Behind the battery cradle of a small tracked robot run two parallel cross axles, 32 mm apart. They are 72 mm long and 4.8 mm across, with 1.8 mm ribs, one of which points at the other axle. In the cradle they lie in plain round holes, so nothing there stops them from turning or sliding out.

That's the job of this part, which sits on the centre line. On one axle two scoops are keyed. They begin 4.0 mm to each side of the centre line, and a knock of 14 N on a lip 16.5 mm from the axle must not turn them. The cradle's floor lies 3.9 mm from the axles' common plane.

The axles are pushed in by hand tools and must come out again. If there's room, give the club some 4.9 mm holes at 8 mm pitch. Ten a year.

One bar that grips both axles does the job, since each axle keeps the bar from turning about the other. The cross holes are drawn 0.3 mm tight and filed to fit, so that friction holds the axles and they can still be pressed out.

The bar is 7.8 mm wide between the scoops and 7.4 mm deep, which leaves 0.2 mm to the cradle's floor. Between the axles there is room for three round 4.9 mm holes at 8 mm pitch. All five holes are recessed by 0.8 mm on both faces, so the axle is gripped over 6.2 mm.

A 14 N knock at 16.5 mm gives 231 N mm. Shared by four rib flanks about 1.65 mm from the axis, that is 35 N each on some 9 mm², or 4 MPa, which is little for PA12. Powder printing forms the recesses directly, but the cross holes need a hand. Their size scatters by about 0.2 mm either way, so holes drawn only 0.1 mm tight could come out 0.1 mm loose, and the axle would slide out. Drawn 0.3 mm tight, each hole comes out 0.1 to 0.5 mm tight, and a needle file eases it until its axle can just be pressed through.

The part in build123d (millimetres):

```python
"""Spine.

The axles run along z, and z = 0 is the robot's centre line. The origin lies off the bar, on the axis of the robot's idler wheels:
the axles are at x = 2.7 (the scoops') and 34.7, both at y = -28.5, and the cradle's floor is on their +y side.
"""

from math import cos, radians, sin
from build123d import *

PITCH, BEAM_W, BEAM_H, BEAM_HOLE, RECESS_D, RECESS_H, KNEE_R = 8, 7.8, 7.4, 4.9, 6.2, 0.8, 3
AXLE_D = 4.8
AXLE_RIB = 1.8
PRINTED_GRIP = 0.3  # by which a cross hole is drawn tight on its axle; printing scatters by 0.2 either way, and a file eases the hole to fit
ARM_BEND = 53


def polar(length, angle):
    return Vector(length * cos(radians(angle)), length * sin(radians(angle)))


KNEE = Vector(-PITCH, 0)
TIP = KNEE - polar(2 * PITCH, ARM_BEND)
HANG, HANG_ANGLE = 20, -52  # from TIP to LINK: distance, and direction in degrees
LINK = TIP + polar(HANG, HANG_ANGLE)
RAIL_HOLES = [LINK + Vector(k * PITCH, 0) for k in range(1, 6)]
BODY_AXLES = RAIL_HOLES[::4]


def beam_outline(*corners):
    """The side of a beam that runs through these hole centres."""
    with BuildSketch() as side:
        for a, b in zip(corners, corners[1:]):
            SlotCenterPoint((a + b) / 2, b, BEAM_H)
        if bends := corners[1:-1]:
            fillet([v for v in side.vertices() if any(BEAM_H / 2 + 0.1 < (Vector(v) - c).length < BEAM_H * 0.6 for c in bends)], KNEE_R)
    return side.sketch


def cross(play=0, turn=0):
    """The section of a cross axle, or with play that of its hole."""
    with BuildSketch() as section:
        for angle in (turn, turn + 90):
            SlotOverall(AXLE_D + play, AXLE_RIB + play, rotation=angle)
    return section.sketch


corners = BODY_AXLES
holes = RAIL_HOLES[1:-1]
crosses = BODY_AXLES
play = -PRINTED_GRIP

with BuildPart() as piece:
    extrude(beam_outline(*corners), BEAM_W / 2, both=True)
    with Locations(*holes, *crosses):
        with Locations((0, 0, BEAM_W / 2), (0, 0, -BEAM_W / 2)):
            Cylinder(RECESS_D / 2, 2 * RECESS_H, mode=Mode.SUBTRACT)
    if holes:
        with Locations(*holes):
            Hole(BEAM_HOLE / 2)
    for centre in crosses:
        extrude(Pos(centre) * cross(play), BEAM_W, both=True, mode=Mode.SUBTRACT)

result = piece.part
```
